This shaft takes the drive of a toy robot, up to 94 mN m at a stall and 107 rpm, down from the gearbox to a bevel gear between the wheels. Upward from the bevel gear's lower face, with which it ends flush, it passes that gear's hub (0 to 4.4 mm), running bores of 2.2 mm in the turret (4.5 to 19.8) and gear case (20.8 to 25.5), the output gear's hub, which must be stopped at 26.6 and reaches 33.1, and a last 2.2 mm bore in the lid (34.1 to 35.7). Both gears have 1.91 mm bores and are pressed on, the bevel gear last, from below with the lid closed, so the shaft must be backed from above; 100,000 a year.

A diameter of 2 mm runs in the 2.2 mm bores and is enough for the torque: at a stall, 94/1.57 = 60 MPa in shear, low for steel.

The output gear needs a firm stop. A shoulder 3.2 mm across and 0.8 mm high is upset on the shaft with its top face at 26.6 mm. Its lower face stays 0.3 mm above the gear case, so the shaft has a little end float.

Cold heading forms that shoulder from 2 mm wire in one blow and wastes no metal, which suits 100,000 a year better than turning down 3.2 mm bar. Both gear seats are knurled afterwards for grip, with 12 straight ridges that measure 2.15 mm across their crests. Plain seats would be only 0.09 mm larger than the gears' 1.91 mm bores; the crests are 0.24 mm larger and bite in. The lower knurl still has to pass through the 2.2 mm bores of the gear case and turret, and does so with 0.05 mm to spare. The knurls lie at 0.5 to 4 mm and 27.1 to 32.6 mm, inside the gears' hubs, so only plain shaft runs in the bores.

The shaft is 36 mm long, so its upper end stands 0.3 mm out of the lid. An anvil can back it there while the bevel gear is pressed on. Both ends carry 0.3 mm chamfers to lead into the bores.

The model, in FreeCAD:

```python
"""Upright shaft."""

import FreeCAD as App
import Part
from FreeCAD import Vector

SHAFT_D = 2.0
WHEEL_D = 18.0
AXLE_Z = WHEEL_D / 2
SHOULDER = (3.2, 0.8)
# Knurls inside the hubs of the bevel gear and the output gear, measured from the shaft's lower end
KNURL_D, KNURL_RIDGES, KNURLS = 2.15, 12, ((0.5, 4.0), (27.1, 32.6))
GEAR_STEP = 3.0
BEVEL_SEAT = 3.2
FIRST_GEAR_Z = 35.8
UPRIGHT_Z, UPRIGHT_L = AXLE_Z + BEVEL_SEAT, 36.0
OUTPUT_Z = FIRST_GEAR_Z + 2 * GEAR_STEP


def section(points):
    return Part.Face(Part.makePolygon(points + points[:1]))


def turned(points):
    """Revolves a profile of (radius, z) points about z."""
    profile = section([Vector(r, 0, z) for r, z in points])
    return profile.revolve(Vector(0, 0, 0), Vector(0, 0, 1), 360)


def pin_profile(length, lead=0.3):
    r = SHAFT_D / 2
    return [(0, 0), (r - lead, 0), (r, lead), (r, length - lead), (r - lead, length), (0, length)]


def shoulder(z):
    """The shoulder that is upset on a shaft, from z upward."""
    (d, h), r = SHOULDER, SHAFT_D / 2
    return [(d / 2, z), (d / 2, z + h), (r, z + h)]


def upright_profile():
    z = OUTPUT_Z - GEAR_STEP - SHOULDER[1] - UPRIGHT_Z
    return pin_profile(UPRIGHT_L)[:3] + [(SHAFT_D / 2, z), *shoulder(z)] + pin_profile(UPRIGHT_L)[3:]


def knurl(z0, z1):
    """The ridges of a straight knurl; the shallow grooves rolled between them are not drawn."""
    crest, foot = KNURL_D / 2, SHAFT_D / 2 - 0.1
    ridge = section([
        Vector(foot, foot - crest, z0),
        Vector(crest, 0, z0),
        Vector(foot, crest - foot, z0),
    ]).extrude(Vector(0, 0, z1 - z0))
    return [
        ridge.rotated(Vector(0, 0, 0), Vector(0, 0, 1), i * 360 / KNURL_RIDGES)
        for i in range(KNURL_RIDGES)
    ]


shaft = turned(upright_profile())
for ends in KNURLS:
    shaft = shaft.fuse(knurl(*ends)).removeSplitter()

result = shaft
Part.show(result)
```
